Used medicine cups are dropped into a chute at a robot's hip and slide into a bin inside its leg. This part is the side wall of that chute; two are needed a year, one on each side.

Datum: where the leg wall's outer face meets the underside of the waist plate. x runs outward, z up.

- The chute's floor is an ABS plate 50 mm wide and 4 mm thick. Its underside runs from (-30, -53.3) to (27, 10).
- The leg wall is 4 mm ABS, inward of x = 0, with a notch through which the chute passes.
- The waist plate lies above z = 0 and ends at x = 0.
- The bin's rim is at z = -60, and its outer side at x = -25.
- Nothing may stand out beyond the wheels, at x = 61.
- A cup weighs a few grams and must not slip off sideways.

This wall follows the floor on one side and dodges the waist plate on the other, all in one plane. A flat piece of 4 mm ABS does it, cut on the laser and cemented to the floor's edge and to the leg wall.

The lower edge lies along the floor's underside, so the joint covers the floor's full thickness. It starts at x = -30, 5 mm inside the bin's outer side, so that a cup falls into the bin and not beside it.

Inside the leg the top edge stops at z = 0, under the waist plate. Outside it steps up to z = 18. At the outer end that makes a short upright edge of 8 mm, from the floor's underside to the rim. The piece stands out 27 mm, well inside the wheels. It has no holes, and the same piece serves both sides.

The part in FreeCAD (millimetres):

```python
"""Hopper cheek. It runs on under the waist plate, to the lip over the bin.
Here x counts from the robot's middle, and y is the height above the ground: the datum lies at x = 137, y = 422."""

import FreeCAD as App
import Part
from FreeCAD import Vector

SHEET = 4
LEG_W = 274
LEG_TOP = 422
HOPPER_X, HOPPER_Z = 164, (402, 432, 440)
CHUTE_X = 107

HOPPER_RUN = Vector(HOPPER_X - LEG_W / 2, 0, HOPPER_Z[1] - HOPPER_Z[0])


def chute_z(x):
    """The height of the hopper floor's underside."""
    return HOPPER_Z[0] + (x - LEG_W / 2) * HOPPER_RUN.z / HOPPER_RUN.x


_, knee, top = HOPPER_Z
points = [(CHUTE_X, chute_z(CHUTE_X)), (HOPPER_X, knee), (HOPPER_X, top), (LEG_W / 2, top), (LEG_W / 2, LEG_TOP), (CHUTE_X, LEG_TOP)]
outline = Part.makePolygon([Vector(x, y, 0) for x, y in points + points[:1]])
cheek = Part.Face(outline).extrude(Vector(0, 0, SHEET))

result = cheek
Part.show(result)
```
